A toy stunt car has a racing wing at its tail, and the wing also carries a small roller on which the car runs when it tips back or lies on its roof. Measure from the ground at mid-car: x forward, y left, z up.

- Stands on two posts at x −78.2, y ±8.3, with tops Ø6.9 mm at z 68. Each has a Ø4.55 socket down to z 63.5, and a 2.2 mm screw comes up through its floor.
- Roller: Ø12.4, 5.4 wide, in the middle of the car. It turns on a loose steel pin, Ø2 × 10, along y at x −83.6, z 72.
- The roller must touch the ground first, so keep the wing below z 77 and ahead of x −89.
- A hand presses down with 70 N, spread over the wing. The roller brings up to 5.4 N, downward or forward.
- It should span most of the 82 mm body.

The hand's 70 N decides the material. Spread over 69 mm of wing on posts 16.6 mm apart, it bends the middle with about 310 N·mm. There the roller's slot leaves 8.1 mm of plate, at least 2.8 mm thick: 310 / 10.6 = 29 MPa. Polycarbonate yields at about twice that and is tough. It is injection moulded, parting on the ridges of the end plates at z 70.3.

Two hollow blocks flank a 5.8 mm slot, which leaves the roller 0.2 mm on each side. The pin drops with the roller into channels that are open at the top. The roller's load pushes the pin down or forward into solid plastic, so the closure only has to retain it: four upright lugs are heat-staked into two caps over the pin's ends.

Pegs of 4.4 mm locate the wing in the posts. Their pilots are 1.9 mm, wider than ABS would need, as polycarbonate cracks under a tight thread.

The model, in FreeCAD:

```python
"""Wing. The roller's pin drops into two hollow blocks from above, and lugs are heat-staked over its ends."""

import math

import FreeCAD as App
import Part
from FreeCAD import Vector

DRAFT = 1.0
PIN_D = 2
GEAR_PIN_L = 10
TAIL_X = -84
HALF_W = 41
POST_AT, POST_D, POST_TOP, POST_SOCKET_Z = (-78.2, 8.3), 7.2, 68, 63.5
WING_Z, WING_Y = 70.3, 31.8  # its parting line, inside of the end plates
BLADE = ((-86.3, WING_Z), (-86.2, 69.7), (-81.4, POST_TOP), (-73.2, POST_TOP), (-73, WING_Z), (-73.1, 70.7), (-85.8, 72.4))
BLADE_ROOT = ((-86.9, WING_Z), (-86.8, 69.3), (-81.5, 67.4), (-72.6, 67.4), (-72.4, WING_Z), (-72.5, 71.3), (-86.4, 73.2))
BLADE_ROOT_W = 1.2
END_PLATE = ((-88.3, WING_Z), (-88, 67), (-85, 65.6), (-70.6, 66.9), (-69, WING_Z), (-70.6, 72.6), (-84.3, 76.6), (-88, 74))
END_PLATE_SECTION = ((0, 0), (0.15, -5), (1.5, -5), (1.7, -1.6), (2.7, 0), (1.7, 1.6), (1.5, 6.5), (0.2, 6.5))
WING_PLATE = ((-80, 12.4), (-74, 12.4), (-68.8, 6))
WING_PLATE_Z = (69.2, 72)
WING_STEPS = ((21.4, 9, 73.2), (14, 7.4, 75.4))  # width, length, top
WING_STEP_X, KNUCKLE_R, WING_PEG_D = -87.2, 2.7, 4.4
WING_PILOT_D = 1.9  # polycarbonate takes a wider pilot than ABS
WING_ROLLER_AT = (-83.6, 72)
WING_ROLLER_R = 6.2
WING_SLOT_W = 5.8
BLOCK_WALL = 1
PIN_CAP = (4, 1.8, 0.8)  # two lugs are heat-staked over each end of the roller's pin


def pair(x, y):
    return (x, -y), (x, y)


def both_sides(half):
    """An anticlockwise outline from its left half, given from tail to nose."""
    return [(x, -y) for x, y in half] + list(reversed(half))


def prism(points, way):
    return Part.Face(Part.makePolygon(points + points[:1])).extrude(way)


def across(points, start, end):
    """Extrudes a side view (x, z) from y = start to end."""
    return prism([Vector(x, start, z) for x, z in points], Vector(0, end - start, 0))


def along(points, start, end):
    """Extrudes an end view (y, z) from x = start to end."""
    return prism([Vector(start, y, z) for y, z in points], Vector(end - start, 0, 0))


def inset(points, distance):
    """Moves the sides of an anticlockwise outline inwards."""
    corners = []
    for a, b, c in zip(points[-1:] + points[:-1], points, points[1:] + points[:1]):
        u, v = (b - a).normalize(), (c - b).normalize()
        corners.append(b + (v - u) * (distance / u.cross(v).z))
    return corners


def rise_outline(points, start, end, draft=DRAFT):
    """Extrudes an outline from height start to end and drafts its sides, so that it narrows on the way."""
    root = [Vector(x, y, start) for x, y in points]
    tip = [p + Vector(0, 0, end - start) for p in inset(root, abs(end - start) * math.tan(math.radians(draft)))]
    return Part.makeLoft([Part.makePolygon(ps + ps[:1]) for ps in (root, tip)], True, True)


def rounded(length, width, at, radius, z):
    """A rectangle with round corners, centred on at."""
    a, b = length / 2 - radius, width / 2 - radius
    arcs = [
        Part.makeCircle(radius, Vector(at[0] + x, at[1] + y, z), Vector(0, 0, 1), angle, angle + 90)
        for x, y, angle in ((a, b, 0), (-a, b, 90), (-a, -b, 180), (a, -b, 270))
    ]
    edges = []
    for arc, following in zip(arcs, arcs[1:] + arcs[:1]):
        edges += [arc, Part.makeLine(arc.Vertexes[-1].Point, following.Vertexes[0].Point)]
    return Part.Wire(edges)


def rise_slab(length, width, at, radius, start, end, draft=DRAFT):
    """A drafted block with round corners; a negative draft widens it on the way."""
    d = abs(end - start) * math.tan(math.radians(draft))
    root = rounded(length, width, at, radius, start)
    tip = rounded(length - 2 * d, width - 2 * d, at, radius - d, end)
    return Part.makeLoft([root, tip], True, True)


def rise_disc(diameter, at, start, end, draft=DRAFT):
    """A drafted pin."""
    h = abs(end - start)
    tip_r = diameter / 2 - h * math.tan(math.radians(draft))
    return Part.makeCone(diameter / 2, tip_r, h, Vector(at[0], at[1], start), Vector(0, 0, end - start))


def bore(d, start, end, at, lead):
    """A cored hole from its mouth at height start, with a lead-in."""
    hole = Part.makeCylinder(d / 2, end - start, Vector(at[0], at[1], start))
    return [hole, rise_disc(d + 2 * lead, at, start, start + lead * 1.2, 45)]


(pin_x, pin_z), (block_w, block_l, block_top) = WING_ROLLER_AT, WING_STEPS[1]
(cap_l, cap_w, cap_h), pin_top = PIN_CAP, pin_z + PIN_D / 2
caps = pair(pin_x, (WING_SLOT_W / 2 + block_w / 2 - BLOCK_WALL) / 2 - 0.4)

# End plate
side = across(END_PLATE, 0, HALF_W)
side = side.makeFillet(0.8, [e for e in side.Edges if e.Length > HALF_W - 0.1 and abs(e.CenterOfMass.z - WING_Z) > 0.01])
plate = along([(WING_Y + y, WING_Z + z) for y, z in END_PLATE_SECTION], TAIL_X - 10, 0).common(side)
plate = plate.fuse(across(BLADE_ROOT, WING_Y - BLADE_ROOT_W, WING_Y + 0.6)).removeSplitter()

# Blade, plate, blocks and posts
part = across(BLADE, -WING_Y - 0.5, WING_Y + 0.5)
solids = [plate, plate.mirror(Vector(0, 0, 0), Vector(0, 1, 0))]
for top in WING_PLATE_Z:
    solids.append(rise_outline(both_sides(WING_PLATE), WING_Z, top, 12))
for width, length, top in WING_STEPS:
    solids.append(rise_slab(length, width, (WING_STEP_X + length / 2, 0), 0.8, WING_Z, top, 2))
width, length, top = WING_STEPS[0]
solids.append(rise_slab(length, width, (WING_STEP_X + length / 2, 0), 0.8, WING_Z, WING_PLATE_Z[0], 2))
solids.append(Part.makeCylinder(KNUCKLE_R, width - 2.4, Vector(pin_x, 1.2 - width / 2, block_top - KNUCKLE_R - 0.3), Vector(0, 1, 0)))
for at in pair(*POST_AT):
    solids.append(rise_disc(POST_D - 0.2, at, WING_Z, POST_TOP, 2))
    peg = rise_disc(WING_PEG_D, at, POST_TOP, POST_SOCKET_Z)
    solids.append(peg.makeChamfer(0.3, [e for e in peg.Edges if e.BoundBox.ZMax < POST_SOCKET_Z + 0.1]))
for solid in solids:
    part = part.fuse(solid).removeSplitter()

# Pilots, pockets, the roller's slot and the pin's seat
cuts = []
for at in pair(*POST_AT):
    cuts += bore(WING_PILOT_D, POST_SOCKET_Z, WING_Z, at, 0.3)
for at in pair(WING_STEP_X + 3, block_w / 2 + 1):
    cuts.append(rise_slab(3.2, 3, at, 0.5, POST_TOP, WING_STEPS[0][2] - 1.3, 2))
slot_x = (TAIL_X - 10, pin_x + WING_ROLLER_R + 0.5)
for end in (POST_SOCKET_Z, block_top):
    cuts.append(rise_slab(slot_x[1] - slot_x[0], WING_SLOT_W, (sum(slot_x) / 2, 0), 0.5, WING_Z, end, -DRAFT))
cuts.append(rise_slab(block_l - 2 * BLOCK_WALL - 0.2, block_w - 2 * BLOCK_WALL - 0.2, (WING_STEP_X + block_l / 2, 0), 0.3, block_top, pin_top, 2))
seat = Part.Face(rounded(PIN_D, 2 * PIN_D, (0, 0), PIN_D / 2 - 0.01, -GEAR_PIN_L / 2 - 0.1)).extrude(Vector(0, 0, GEAR_PIN_L + 0.2))
turned = App.Placement(Vector(pin_x, 0, pin_z + PIN_D / 2), App.Rotation(Vector(1, 0, 0), 90))
cuts.append(seat.transformed(turned.toMatrix()))
for solid in cuts:
    part = part.cut(solid)

# Staked lugs
for x, y in caps:
    part = part.fuse(Part.makeBox(cap_l, cap_w, cap_h, Vector(x - cap_l / 2, y - cap_w / 2, pin_top)))

result = part.removeSplitter()
Part.show(result)
```
